Please draw the removable half of a router's spindle clamp. The spindle is a plain cylinder, 52 mm across; with its clamp it weighs up to 1.5 kg, and the cut pushes with 50 N in any direction.

Take the spindle's axis as datum. The fixed half is a block 73 mm wide and 58 mm high. Its flat front lies 5 mm behind the axis, with a matching round seat, and it has four M4 threads, 10 mm deep, 32 mm to either side and 14 mm above and below mid-height.

Hirers take it off and put it back with a hex key, often, and the spindle must never slip. Quantity is 1,000 a year.

The cap must squeeze the spindle and never close on the fixed half. Its seat is a half circle of 52 mm that ends at the spindle's axis, so a 5 mm gap stays open and all the screw force goes into the grip. With 1,000 N in each M4 screw, two contact faces and a friction of 0.15, it holds 2 x 4,000 x 0.15 = 1,200 N against some 65 N of cut and weight.

It is milled from 6061-T6, with seat and outline in one set-up so that the seat is square to the ends. At 73 x 58 mm it matches the block, and 30 mm of depth leaves 4 mm of wall in front of the spindle.

Screws through the full depth would have to be over 40 mm long. Notches 18 mm deep, open to the sides, let the heads sit 12 mm from the joint. M4 x 25 then reaches 8 mm into the threads, and a key gets in easily.

The model, in CadQuery:

```python
"""Clamp cap. About the spindle's axis, along z, and its own middle height; the fixed half lies toward +y, and the screws' heads lie in notches."""

import math
import cadquery as cq

CLEAR = {2.5: 2.7, 3: 3.4, 4: 4.5, 5: 5.5}
SLIDE_W = 73
SLIDE_H = 58
SLIDE_ROUND = 2
SEAT_D = 52
CLAMP_X = 32
CLAMP_Z = 14
CAP_T, CAP_NOTCH, CAP_NOTCH_DEPTH = 30, 8, 18  # the clamp's removable half; it stays clear of the fixed half, so that its screws squeeze the spindle

CLAMP_TAPS = [(a * CLAMP_X, b * CLAMP_Z) for b in (1, -1) for a in (-1, 1)]

seat = cq.Workplane("XY").circle(SEAT_D / 2).extrude(SLIDE_H / 2, both=True)

cap = (
    cq.Workplane("XY", origin=(0, -CAP_T, 0))
    .box(SLIDE_W, CAP_T, SLIDE_H, centered=(True, False, True))
    .edges("|Z and <Y")
    .fillet(SLIDE_ROUND)
    .edges("|Z and >Y")
    .fillet(1)
    .cut(seat)
)

cap = (
    cap.copyWorkplane(cq.Workplane("XZ", origin=(0, -CAP_T, 0)))
    .pushPoints([(x + math.copysign(CAP_NOTCH / 2, x), z) for x, z in CLAMP_TAPS])
    .slot2D(2 * CAP_NOTCH, CAP_NOTCH)
    .cutBlind(-CAP_NOTCH_DEPTH)
    .pushPoints(CLAMP_TAPS)
    .hole(CLEAR[4], CAP_T)
)

result = cap
```
